Please design the large gear of an 8:1 helical step in a conveyor gearmotor. It turns at 175 rpm and passes 23 Nm when the machine jams; allow 13 % more. Take z from the middle of its teeth, toward the motor.

The pinion's axis is 40 mm away. It has 11 teeth of normal module 0.8, 20 degree pressure angle, a right-hand helix of 8.1 degrees and a profile shift of +0.35. Its teeth run from z -11 to 7.

The shaft is 20.03 mm in diameter. A 25 mm collar stops the gear at z -8 and a circlip at z 8. Its key is 6 mm wide and 14 mm long with round ends, centred on z 0, and stands 2.5 mm out of the shaft.

The case leaves a space 74 mm across, from z -11 to 9.9. The gear is splashed with oil and has to last 8,000 hours. Our shop can't grind gear flanks. Yearly need: 20,000.

For 8:1 against 11 teeth the wheel needs 88, with a left-hand helix. The pinion's shift of +0.35 is answered by -0.35 here, which keeps the centres at 40 mm. The tip is then 72.2 mm across and fits the 74 mm space. Each tooth is thinned by 0.05 mm for running play.

The teeth are 12 mm wide and lie wholly within the pinion's 18 mm. In a jam, with your 13 % added, they carry 26 Nm / 35.6 mm = 730 N.

The hub is 16 mm wide, to fill the space between collar and circlip, and 34 mm across, which leaves 4.2 mm over the keyway. The straight part of the key bears on 8 x 2.5 mm. At 11.25 mm radius the 26 Nm are 2,310 N on 20 mm², or about 116 MPa.

I turn, broach and hob it in 16MnCr5. Since we can't grind the flanks after hardening, the case is kept thin so that they move little, and they are polished. Only the bore is ground.

The model, in CadQuery:

```python
"""Helical wheel."""

from math import acos, atan, cos, degrees, pi, radians, sin, tan
import cadquery as cq

KEYS = {5: (5, 5, 3, 2.3), 6: (6, 6, 3.5, 2.8), 8: (8, 7, 4, 3.3)}
OFFSET = 40
GEAR_MODULE = 0.8
PINION_TEETH = 11
GEAR_TEETH = 88
GEAR_WIDTH = 12
SHIFT = 0.35
GEAR_BACKLASH = 0.05
GEAR_HUB, GEAR_HUB_WIDTH = 34, 16
GEAR_HELIX = degrees(acos(GEAR_MODULE * (PINION_TEETH + GEAR_TEETH) / 2 / OFFSET))
GEAR_BORE = 20


def rod(d, z0, z1):
    return cq.Workplane("XY", origin=(0, 0, z0)).circle(d / 2).extrude(z1 - z0)


def hub_keyway(bore, key, z0, z1):
    width, _, _, depth = KEYS[key]
    return (
        cq.Workplane("XY", origin=(0, 0, z0))
        .rect(bore / 2 + depth, width, centered=(False, True))
        .extrude(z1 - z0)
    )


def toothed(module, teeth, helix, shift, backlash, z0, z1):
    """Involute helical teeth from z0 to z1; at z = 0 one tooth lies on +x."""
    slant, pressure, gap = radians(helix), radians(20), 2 * pi / teeth
    alpha, pitch = atan(tan(pressure) / cos(slant)), module * teeth / 2 / cos(slant)
    base, tip, root = pitch * cos(alpha), pitch + module * (1 + shift), pitch - module * (1.25 - shift)
    half = (pi / 2 + 2 * shift * tan(pressure)) / teeth - backlash / 2 / pitch + tan(alpha) - alpha
    twist = tan(slant) / pitch
    # the root circle lies outside the base circle, so the involute runs right down to it
    radii = [root + (tip - root) * (k / 5) ** 1.5 for k in range(6)]
    flank = [(r, half - tan(acos(base / r)) + acos(base / r)) for r in radii]

    outline = cq.Workplane("XY", origin=(0, 0, z0))
    for k in range(teeth):
        middle = twist * z0 + k * gap
        rise = [(r * cos(middle - a), r * sin(middle - a)) for r, a in flank]
        fall = [(r * cos(middle + a), r * sin(middle + a)) for r, a in reversed(flank)]
        outline = outline.lineTo(*rise[0]) if k else outline.moveTo(*rise[0])
        outline = (
            outline.spline(rise[1:], includeCurrent=True)
            .threePointArc((tip * cos(middle), tip * sin(middle)), fall[0])
            .spline(fall[1:], includeCurrent=True)
        )
    return outline.close().twistExtrude(z1 - z0, degrees(twist * (z1 - z0)))


result = (
    toothed(GEAR_MODULE, GEAR_TEETH, -GEAR_HELIX, -SHIFT, GEAR_BACKLASH, -GEAR_WIDTH / 2, GEAR_WIDTH / 2)
    .union(rod(GEAR_HUB, -GEAR_HUB_WIDTH / 2, GEAR_HUB_WIDTH / 2))
    .cut(rod(GEAR_BORE, -GEAR_HUB_WIDTH, GEAR_HUB_WIDTH))
    .cut(hub_keyway(GEAR_BORE, 6, -GEAR_HUB_WIDTH, GEAR_HUB_WIDTH))
)
```
